This upright wall closes one side of a desktop force-feedback device's 98 mm wide tower and carries its two arms; the datum is the middle of its bottom edge, with x to the right seen from outside. Behind it are 8 mm side walls with M3 threads at x = ±44.5, heights 52.5, 152.5 and 252.5 mm, and a top cap, flush at 305 mm, with M3 threads at x = ±29.5, height 301 mm; two arm housings at x = 10, heights 78.5 and 226.5 mm, each have a 23.98 mm spigot, a 49 mm flange against the wall's inner face and four M3 threads on a 35 mm circle, straight above, below and to either side of its centre. Each housing loads the wall with up to 4 N m, a grommet for an 18 mm hole in a 6 mm panel sits at x = -20, height 152.5 mm, at least 500 mm² of air inlet is wanted low down, and 50 are needed a year for indoor use.

The wall must keep two arm axes parallel, so I mill it from 6 mm aluminium 6061-T6 plate and bore both 24 mm seats from the inner face in one set-up. The grommet also wants 6 mm. Taken between opposite screws, 4 N m over 35 mm is 114 N, which M3 screws carry easily.

The side screws are only 4.5 mm from the edge. A closed 6.4 mm seat for their heads would leave a 1.3 mm lip, which the 3 mm edge round would cut into. The seats are therefore notches that run out through the edge, 2 mm deep, so that a 1.65 mm button head lies below the face.

Seven upright slots, 3 mm wide and alternately 28 and 38 mm long, give about 660 mm² of inlet. They end at 46 mm, 8 mm below the lower housing's flange. Black anodising finishes the plate, with both 24 mm seats masked: a film 0.01 to 0.02 mm thick narrows a bore by about as much, and the spigots have only 0.02 mm of play.

The part in build123d (millimetres):

```python
"""Arm wall."""

import math
from build123d import *

TOWER_W = 98
TOWER_H = 305
END_T, END_CORNER, END_EDGE = 6, 4, 3
SIDE_X = 44.5
CAP_T = 8
TOWER_MID = TOWER_H / 2
WALL_SCREW_PITCH, CAP_SCREW_X, NOTCH_W, NOTCH_DEPTH = 100, 29.5, 6.4, 2
WALL_SCREW_ROWS = [TOWER_MID + k * WALL_SCREW_PITCH for k in (-1, 0, 1)]
WALL_SCREWS = [(x, h) for x in (-SIDE_X, SIDE_X) for h in WALL_SCREW_ROWS] + [(x, TOWER_H - CAP_T / 2) for x in (-CAP_SCREW_X, CAP_SCREW_X)]
VENT_W, VENT_PITCH, VENT_MID, VENT_LENGTHS = 3, 5.5, 27, (28, 38)
VENTS = [(k * VENT_PITCH, VENT_LENGTHS[k % 2 == 0]) for k in range(-3, 4)]
CABLE_HOLE = 18
CABLE_X = -20
WAIST_X, WAIST_SPACING, WAIST_PCD = 10, 148, 35
WAIST_HEIGHTS = [TOWER_MID - WAIST_SPACING / 2, TOWER_MID + WAIST_SPACING / 2]
SPIGOT_D = 24
LEAD_IN = 0.3
UP = (Align.CENTER, Align.CENTER, Align.MIN)
CLEAR = {2: 2.4, 2.5: 2.7, 3: 3.4, 4: 4.5}


def lead_in(at, toward, d, size=LEAD_IN):
    with Locations(Plane(at, z_dir=toward)):
        Cone(d / 2 + size, d / 2, size, align=UP, mode=Mode.SUBTRACT)


def circle_of(pcd, start=0):
    return [(pcd / 2 * math.cos(math.radians(start + 90 * k)), pcd / 2 * math.sin(math.radians(start + 90 * k))) for k in range(4)]


def notch_turn(x):
    """The way in which a wall screw's notch opens to the edge."""
    return {SIDE_X: 0, -SIDE_X: 180}.get(x, 90)


def end_wall():
    """The plate with its screw seats, before the other openings are cut: y is up, and the outer face is at z = END_T."""
    with BuildPart() as wall:
        with BuildSketch() as outline:
            Rectangle(TOWER_W, TOWER_H, align=(Align.CENTER, Align.MIN))
            fillet(outline.vertices().group_by(Axis.Y)[-1], END_CORNER)
        extrude(amount=END_T)
        fillet(wall.edges().group_by(Axis.Z)[-1].sort_by(Axis.Y)[1:], END_EDGE)
        with BuildSketch(Plane.XY.offset(END_T)):
            for x, h in WALL_SCREWS:
                with Locations(Pos(x, h) * Rot(0, 0, notch_turn(x)) * Pos(NOTCH_W / 2, 0)):
                    SlotCenterToCenter(NOTCH_W, NOTCH_W)
        extrude(amount=-NOTCH_DEPTH, mode=Mode.SUBTRACT)
        with Locations(*WALL_SCREWS):
            Hole(CLEAR[3] / 2)
    return wall.part


plate = end_wall()
with BuildPart() as wall:
    add(plate)
    with BuildSketch():
        for h in WAIST_HEIGHTS:
            with Locations((WAIST_X, h)):
                Circle(SPIGOT_D / 2)
                with Locations(*circle_of(WAIST_PCD)):
                    Circle(CLEAR[3] / 2)
        with Locations((CABLE_X, TOWER_MID)):
            Circle(CABLE_HOLE / 2)
        for x, length in VENTS:
            with Locations((x, VENT_MID)):
                SlotOverall(length, VENT_W, rotation=90)
    extrude(amount=END_T, mode=Mode.SUBTRACT)
    for h in WAIST_HEIGHTS:
        lead_in((WAIST_X, h, 0), (0, 0, 1), SPIGOT_D)

result = wall.part
```
